- Holds a linear actuator's tube in its swivelling ball, from below, and takes the actuator's push.
- Datum: the ball's centre, along the tube.
- Ball: plastic, 23 mm, 13 mm wide, bore 16; its flat lower face is at -6.5. The tube's head rests on the upper face.
- Tube: M16 x 1 thread from -4.5 to -11.5, and plain 14.8 mm below that, down to its end at -89.
- The ball sits in a ring 9.5 mm wide, in a bracket 12 mm thick with 26 mm openings, and tilts up to 8° each way.
- Push: 300 N peak, with the vibration of a walking robot.
- It must be possible to tighten it in place and to take it off again.
- Four a year.

The thread is on the tube, so this is a ring nut. It slides up over the plain tube and clamps the ball against the tube's head.

It is 21 mm in diameter. That covers the ball's whole flat face, 19 mm across, and at 8° of tilt still clears the ball's ring by 0.27 mm and the bracket's opening by 1.5 mm. The push spreads over about 82 mm² of plastic, 3.7 MPa. Of the 9 mm height the upper half is threaded; 4.5 mm of M16 sees only a few MPa, so turned 6061 is enough. I anodise it.

Walking would shake a plain nut loose. The lower half is a skirt bored to 16.4 mm, which reaches past the thread. An M2 set screw in it bears on the plain tube and leaves the thread unmarked. A 2 mm hole on the opposite side takes a hook spanner.

The part in FreeCAD (millimetres):

```python
"""Guide collar. A ring nut, M16 x 1, with a hole for a hook spanner: it clamps the ball against the tube's head and takes the actuator's push. A set screw in its skirt locks it on the plain tube. The origin is the middle of its height, 11 mm below the ball's centre; +z points up to the ball."""

import FreeCAD as App
import Part
from FreeCAD import Vector

GUIDE_SEAT_D = 16
COLLAR_D = 21
COLLAR_H = 9
COLLAR_SCREW = -2.4
Y = Vector(0, 1, 0)

bottom = Vector(0, 0, -COLLAR_H / 2)
outside = Part.makeCylinder(COLLAR_D / 2, COLLAR_H, bottom)
rims = [e for e in outside.Edges if isinstance(e.Curve, Part.Circle)]
outside = outside.makeChamfer(0.3, rims)

# The thread's bore, and the plain skirt below it
bore = Part.makeCylinder(GUIDE_SEAT_D / 2, COLLAR_H, bottom)
skirt = Part.makeCylinder((GUIDE_SEAT_D + 0.4) / 2, COLLAR_H / 2, bottom)

# The set screw's hole at +y and the hook spanner's hole at -y, in one line
cross = Part.makeCylinder(1, COLLAR_D + 2, Vector(0, -COLLAR_D / 2 - 1, COLLAR_SCREW), Y)

result = outside.cut(bore).cut(skirt).cut(cross)
Part.show(result)
```
